A palletizing robot's forked wrist housing swings about this shaft, which is fixed across the end of an aluminium forearm. From the forearm's middle plane, the 40 mm H7 bore runs 42 mm to either side in a boss 92 mm across. Two taper roller bearings of 30 mm bore sit in the fork, their 16 mm wide inner rings starting 65.25 mm from the middle, and a 40 mm lip seal runs 46 to 53 mm from it on each side. The wrist tilts the shaft with up to 1,200 N·m, reversing at each stop, and the joint must stay tight at working heat. Since the fork is already in place, the shaft has to go in from one side; 300 a year.

Any play here would show at the tool, so the shaft is shrunk in: its middle is 40.07 mm, held by the M8 thread in one end, chilled, and pushed into the warmed boss. When warm the fit should keep about 29 MPa, of which the tilt takes 16; this estimate is to be tested. A collar, 46 mm across and 3 mm wide, stops the shaft at the right depth. The leading seal land is 39.96 mm, so it slides in first and lines the shaft up.

The tilt puts 1,200 / 0.1465 = 8.2 kN on each bearing. At the boss's mouth, 31 mm away, that bends the 40 mm section by 41 MPa, light for 42CrMo4. The shaft is 162.5 mm long and turned from bar. The 30.025 mm journals, seal lands and shrink seat are ground last, because bearings, lips and fit all need that finish. The rest is blackened.

The model, in build123d:

```python
"""Wrist shaft."""

import math
from collections import namedtuple
from build123d import *

PORT_THREAD = 12
LEAD, REAM_LEAD = 1, 0.5  # lead-in chamfers of every seat and of every reamed hole
SLIP = 0.04
TIGHT = 0.025
PITCH = {3: 0.5, 4: 0.7, 5: 0.8, 6: 1, 8: 1.25, 10: 1.5, 12: 1.75, 16: 2, 20: 2.5}
Taper = namedtuple("Taper", "name bore outer width cone cup corner roller rollers angle lean apex slant")
LINK_BEARING = Taper("taper roller bearing 30206, 30 x 62 x 17.25", 30, 62, 17.25, 16, 14, 1, 7.5, 16, 13.856, 11.927, -100.123, 111.295)
FORK_SEAL = (40, 62, 7)
SHIM = (50.2, 61.8, 1)  # DIN 988; its thickness is picked to set the preload of a pair of taper roller bearings
NOSE_HALF = 42
HUB_WIDTH = 60
SEAL_LAND = 12
FORK_OUTER = 96
Cut = namedtuple("Cut", "kind places d depth")  # kind: seat, recess, hole, sink, ream, tap (blind), thread (through), plug (fine, through) or port (fine, at a long hole's mouth); a place is the mouth, with Z out of the metal


def outline(corners):
    """A face in XY through corners (x, y) or (x, y, radius)."""
    if sum(a[0] * b[1] - a[1] * b[0] for a, b in zip(corners, [*corners[1:], corners[0]])) < 0:
        corners = corners[::-1]
    points, runs, edges = [Vector(*c[:2]) for c in corners], [], []
    for k, (corner, p) in enumerate(zip(corners, points)):
        a, b = (points[k - 1] - p).normalized(), (points[(k + 1) % len(points)] - p).normalized()
        half, r = math.radians(a.get_angle(b)) / 2, corner[2] if len(corner) > 2 else 0
        runs.append((p + a * r / math.tan(half), p + (a + b).normalized() * r * (1 / math.sin(half) - 1), p + b * r / math.tan(half), r))
    for (start, middle, end, r), following in zip(runs, runs[1:] + runs[:1]):
        edges += [Edge.make_three_point_arc(start, middle, end)] if r else []
        edges += [Edge.make_line(end, following[0])] if (following[0] - end).length > 1e-6 else []
    return Face(Wire(edges))


def revolved(profile, place=Location()):
    """A solid of revolution about the place's Z axis, from corners (r, z) or (r, z, radius)."""
    return Solid.revolve(Plane.XZ * outline(profile), 360, Axis.Z).moved(place)


def drum(d, z0, z1, place=Location(), edge=0, bore=0):
    """A cylinder or ring along the place's Z axis, with rounded outer edges."""
    return revolved([(bore / 2, z0), (d / 2, z0, edge), (d / 2, z1, edge), (bore / 2, z1)], place)


def cutter(kind, d, depth):
    """What one hole takes away. A tapped hole is drilled three pitches deeper than its thread."""
    if kind == "tap":
        pitch = PITCH[d]
        return revolved([(0, 0), (d / 2, 0), (d / 2, -depth), ((d - pitch) / 2, -depth), ((d - pitch) / 2, -depth - 3 * pitch), (0, -depth - 3 * pitch)])
    if kind == "port":
        return revolved([(0, 0), (d / 2, 0), (d / 2, -PORT_THREAD), ((d - 1) / 2, -PORT_THREAD), ((d - 1) / 2, -depth), (0, -depth)])
    if kind in ("seat", "ream"):
        lead = LEAD if kind == "seat" else REAM_LEAD
        return revolved([(0, 0), (d / 2 + lead, 0), (d / 2, -lead), (d / 2, -depth), (0, -depth)])
    return drum(d, -depth, 0)


def machine(cuts):
    """Cuts seats and holes into the part that is being built."""
    for cut in cuts:
        tool = cutter(cut.kind, cut.d, cut.depth)
        add([tool.moved(place) for place in cut.places], mode=Mode.SUBTRACT, clean=False)


def stepped(*steps, start=0):
    """The outside of a shaft from (diameter, end) steps, with each free edge chamfered."""
    out, before = [], 0
    for (d, end), (after, _) in zip(steps, [*steps[1:], (0, 0)]):
        r, edge = d / 2, min(LEAD, (end - start) / 4)
        out += [(r - edge, start), (r, start + edge)] if d > before else [(r, start)]
        out += [(r, end - edge), (r - edge, end)] if d > after else [(r, end)]
        start, before = end, d
    return out


def solid_bar(outside):
    return [(0, outside[0][1]), *outside, (0, outside[-1][1])]


LINK_SPIGOT = HUB_WIDTH - SEAL_LAND - 2 * LINK_BEARING.width - SHIM[2]
WRIST_SHOULDER = FORK_OUTER - LINK_SPIGOT - SHIM[2] - LINK_BEARING.width
WRIST_END = WRIST_SHOULDER + LINK_BEARING.cone
WRIST_COLLAR, WRIST_SHRINK = (46, 3), 0.07
WRIST_SHAFT = [*stepped((LINK_BEARING.bore + TIGHT, -WRIST_SHOULDER), (FORK_SEAL[0] - SLIP, -NOSE_HALF), start=-WRIST_END)[:-1],  # a short taper leads the fit in
               *stepped((FORK_SEAL[0] + WRIST_SHRINK, NOSE_HALF), (WRIST_COLLAR[0], NOSE_HALF + WRIST_COLLAR[1]), (FORK_SEAL[0] - SLIP, WRIST_SHOULDER), (LINK_BEARING.bore + TIGHT, WRIST_END), start=-NOSE_HALF)[1:]]
WRIST_SHAFT_CUTS = [Cut("tap", [Pos(0, 0, WRIST_END)], 8, 18)]
profile = solid_bar(WRIST_SHAFT)
cuts = WRIST_SHAFT_CUTS

with BuildPart() as part:
    revolve(Plane.XZ * outline(profile), Axis.Z)
    machine(cuts)

result = part.part
```
